The sloping front panel of a fermenter, 217 mm wide and flat from 3 to 107 mm above its lower corner, needs a skin that covers its openings against spilled medium and ethanol wiping, and through which 16 keys are pressed. From the panel's centre line and lower corner, a 78 x 28 mm key opening is centred at (48.5, 29) and a 153.8 x 34.8 mm display opening at (4, 74.5), where a 153 x 34 mm clear pane lies flush and is carried by the skin alone; ten fixing holes of 4.2 mm lie between 15 and 98 mm up. The key stems, 3.5 mm thick, end 0.5 mm above the panel face and travel 0.25 mm: twelve at x = 15 to 45 and y = 19 to 39, 10 mm apart, and four placed 10 mm around (72, 29), with a 3 mm lamp coming through at (57, 39); 200 are needed yearly.

A skin that flexes over keys and bears ethanol suggests polyester film. I take 0.3 mm PET, thermoformed for the keys and then cut to outline.

At 215 x 90 mm it stops 1 mm short of each side of the panel. It lies from 11 to 101 mm up the slope, which covers all ten fixing holes and leaves a 4 mm bonding strip below the key opening.

Each key is a raised dome, 7.5 mm across its foot and 0.7 mm high. The stem ends at 0.5 mm, so 0.2 mm of air remains and the resting foil does not press the switch. The dome also shows the finger where the key is.

The display window is 146 x 27 mm. That leaves a 3.5 mm rim all round to which the pane is glued from behind, closing the opening. The lamp has a 3.4 mm hole, 0.2 mm clear all round. This ring lies over the key opening, and left open it lets spilled medium and ethanol through to the switches. So once the foil is on, I close it with a bead of clear neutral-cure silicone round the lamp, 2 mm wide: 0.2 mm bridges the ring and 1.8 mm holds on the foil. The bead ends 3.9 mm short of the nearest key dome. To take the lamp out, the bead must be cut, and a new one laid afterwards. It stays the place to watch in the spill test.

CAD program (build123d, mm):

```python
"""Keypad foil."""

from build123d import *

SHEET = 1.5
FOIL = (215, 90)
FOIL_T = 0.3
FOIL_S = 56
KEY_D = 7.5
KEY_H = 0.7
WINDOW = (146, 27)
DISPLAY_AT = (4, 74.5)
KEY_PITCH = 10
PAD_AT = (30, 29)
ARROWS_AT = (72, 29)
LAMP_AT = (57, 39)
KEYS = [(PAD_AT[0] + (i - 1.5) * KEY_PITCH, PAD_AT[1] + j * KEY_PITCH) for j in (1, 0, -1) for i in range(4)]
KEYS += [(ARROWS_AT[0] + i * KEY_PITCH, ARROWS_AT[1] + j * KEY_PITCH) for i, j in ((-1, 0), (0, 1), (0, -1), (1, 0))]
CUT = Mode.SUBTRACT


def rod(d, start, end, mode=Mode.ADD):
    with Locations((0, 0, (start + end) / 2)):
        Cylinder(d / 2, abs(end - start), mode=mode)


def block(x, y, start, end, mode=Mode.ADD):
    with Locations((0, 0, (start + end) / 2)):
        Box(x, y, abs(end - start), mode=mode)


def holes(places, d, depth, sink=0):
    """Holes that enter against each place's z axis."""
    with Locations(*places):
        rod(d, 0.5, -depth, CUT)
        if sink:
            Cone(0, sink / 2, sink / 2, align=(Align.CENTER, Align.CENTER, Align.MAX), mode=CUT)


def window(size, place, radius=1, depth=2 * SHEET):
    with BuildSketch(Plane(place), mode=Mode.PRIVATE) as sketch:
        RectangleRounded(*size, radius)
    extrude(sketch.sketch, depth, both=True, mode=CUT)


def flat(points, z=0):
    return [Pos(x, y, z) for x, y in points]


def key_domes(z, mode):
    with Locations(*flat(KEYS, z + KEY_H / 2)):
        Cone(KEY_D / 2, KEY_D / 2 - 1, KEY_H, mode=mode)


with BuildPart() as foil:
    with Locations((0, FOIL_S)):
        block(*FOIL, 0, FOIL_T)
    key_domes(FOIL_T, Mode.ADD)
    key_domes(0, CUT)
    window(WINDOW, Pos(*DISPLAY_AT))
    holes(flat([LAMP_AT], FOIL_T), 3.4, FOIL_T)  # sealed round the lamp with silicone once the foil is on

result = foil.part
```
